Closes the cutting-fluid tank of a site drill; it is taken off with one gloved hand at each filling. Heights are measured down from the neck's rim.
- Neck: 51.2 mm outside. A bead, 53 mm across, is full from 4.5 to 5.6 mm; its underside slopes back at 45° to 6.5 mm.
- The tank's shoulder is 15.5 mm down. Its long sides are 30 mm from the neck's axis. A steel bracket frames the tank: its top is 26 mm down, and it reaches 36 mm from the axis on the long sides. Past the outer one there is room for a hand.
- A vent plug snaps into the middle: its neck is 13.1 mm across and 2.05 mm long between its barb and head.
- It must stay on when the machine is carried and knocked.
- The tank is soft plastic; the fluid is oily.
- 3,000 a year.

A snap cap comes off faster than a thread. It is moulded in polypropylene, which bends often without cracking and resists oil.

The skirt is 57 mm outside with a wall of about 1.6 mm, and clears the bead by 0.3 mm all round. Three lugs, each 20° wide, reach 0.6 mm under the bead. Their ramps match its 45° slope, so they let go when the cap is pulled. Short lugs also let the skirt spring off the mould's core, where a full ring would grip.

A thumb tab, 14 mm wide and 8 mm long, stands directly outside one lug, so lifting it frees that lug first. It sits 3 mm above the tank's shoulder, which is too low for a gloved thumb. The cap turns on its neck, but even square to the tank's outer long side the tab's tip is 28.5 + 8 = 36.5 mm from the axis, only 0.5 mm past the bracket. The gap between the two is 26 - 12.5 = 13.5 mm, and a gloved thumb is some 20 mm thick. So the tab as drawn misses the gloved hand.

The tab must be 24 mm long. Its tip is then 28.5 + 24 = 52.5 mm from the axis, and the thumb pushes up from below on the 16.5 mm that stand past the bracket. With three times the arm, it must also be 2 × √3 = 3.5 mm thick, thickened upward, so that the same push stresses it no more. Once the cap is on, it is turned until the tab points to an outer corner of the tank: there the tab stays within the bracket's outline, out of the way of knocks.

The top is 2 mm thick with a 13.2 mm hole, which fits between the vent plug's barb and head.

The model, in CadQuery:

```python
"""Tank cap, as it sits on the neck: z runs up from the skirt's lower edge, and the neck's rim is at z = 12.5."""

import cadquery as cq

TANK_NECK = 51.2
CAP_D = 57
PLUG_Z = 14.5
BEAD = 0.9
CAP_TAB_ANGLE = 135
VENT_D = 13.2

r, inner, lug = CAP_D / 2, TANK_NECK / 2 + BEAD + 0.3, TANK_NECK / 2 + 0.3

cap = (
    cq.Workplane("XZ")
    .polyline([
        (inner + 0.1, 0), (r, 0), (r - 0.2, PLUG_Z), (26.2, PLUG_Z), (26.1, 18), (24.7, 18),
        (24.6, PLUG_Z), (VENT_D / 2, PLUG_Z), (VENT_D / 2 + 0.05, 12.5), (inner - 0.05, 12.5),
    ])
    .close()
    .revolve(360, (0, 0, 0), (0, 1, 0))
    .edges("%CIRCLE")
    .edges(cq.selectors.RadiusNthSelector(-2))  # the top outer rim
    .fillet(1.2)
)

catch = (
    cq.Workplane("XZ")
    .polyline([(inner + 0.2, 2), (inner + 0.2, 7.35), (lug, 6.25), (lug, 5.4)])
    .close()
    .revolve(20, (0, 0, 0), (0, 1, 0))
)
for angle in (0, 120, 240):  # three lugs snap over the neck's bead and let go on their ramps
    cap = cap.union(catch.rotate((0, 0, 0), (0, 0, 1), CAP_TAB_ANGLE - 10 + angle))

tab = (  # a thumb tab beside one of them
    cq.Workplane("XY")
    .box(8 + 1.2, 14, 2, centered=(False, True, False))
    .edges("|Z and >X")
    .fillet(6)
    .translate((r - 1.2, 0, 0))
    .rotate((0, 0, 0), (0, 0, 1), CAP_TAB_ANGLE)
)

result = cap.union(tab)
```
